- Foot strip under a row of legs on a steel pallet for sacks. 90 a year.
- Datum: middle of the strip.
- Legs: square tubes, 60 × 60 with 2 mm walls, at x 0 and ±915. They stand on the strip and are closed at the top by the pallet's bearer.
- Load: up to 8 kN on the middle leg, on a concrete floor.
- Forklifts drop and push the pallet.
- It lives for years in damp halls and yards, so the inside of the legs must not rust either.

A bare leg would stand on the edge of its tube. 8 kN on 464 mm² is 17 N/mm², enough to chip a concrete floor. A flat bar under each row spreads it and ties the legs together when a truck pushes the pallet.

Standard S235 flat, 70 × 5, is sawn to 1,930. That leaves 5 mm beside each leg and 20 mm beyond the last ones, enough for a weld all round.

Damp halls ask for hot-dip zinc on the finished pallet, inside and out. But the legs are closed at the top, and a plain strip would seal them at the bottom. So a 16 mm hole lies under each leg, where zinc runs in and drains out again. Alone, that hole would fail, as the air would have to leave by it too: with the hole down, air stays trapped above it and keeps the zinc off; with the hole up, the leg comes out full of zinc. Pickling liquid left inside can also flash to steam and throw hot zinc. So the leg's designer is asked for a second 16 mm hole in every leg, in the wall toward +x, with its centre 13 mm below the bearer. No pallet may be dipped without it, and each must go in and come out tilted, with the +x end high.

The lowest corner of a leg is then at its foot, on the -x side. A hole under the leg's middle would end 20 mm short of that wall and leave a puddle of zinc or pickling liquid. So the strip's holes lie 18 mm off the legs' middles, toward -x, and end 2 mm from the wall. The strip therefore has a right way round: the end with a hole 32 mm from it, not 68, is the one that hangs low. A trial dip still has to show that the inside is fully coated. The holes are the only machining.

The part in build123d (millimetres):

```python
"""Pallet runner."""

from build123d import *

def grid(xs, ys):
    return [(x, y) for x in xs for y in ys]


def row(count, pitch, middle=0):
    return [middle + (k - (count - 1) / 2) * pitch for k in range(count)]


PALLET_L = 1890
RUNNER_W = 70
RUNNER_T = 5
STUMP = 60
STUMPS = row(3, (PALLET_L - STUMP) / 2)
DRAIN_X = -18  # from a leg's middle, toward the end that hangs low in the zinc bath


def holes(diameter, spots):
    """Round holes in the open sketch."""
    with Locations(*spots):
        Circle(diameter / 2, mode=Mode.SUBTRACT)


def flat_bar(length, width, thickness, *drilled):
    """A bar along x that lies on z = 0, with sets of (diameter, spots) through it."""
    with BuildPart() as bar:
        with BuildSketch():
            Rectangle(length, width)
            for diameter, spots in drilled:
                holes(diameter, spots)
        extrude(amount=thickness)
    return bar.part


result = flat_bar(PALLET_L + 40, RUNNER_W, RUNNER_T, (16, grid([x + DRAIN_X for x in STUMPS], [0])))
```
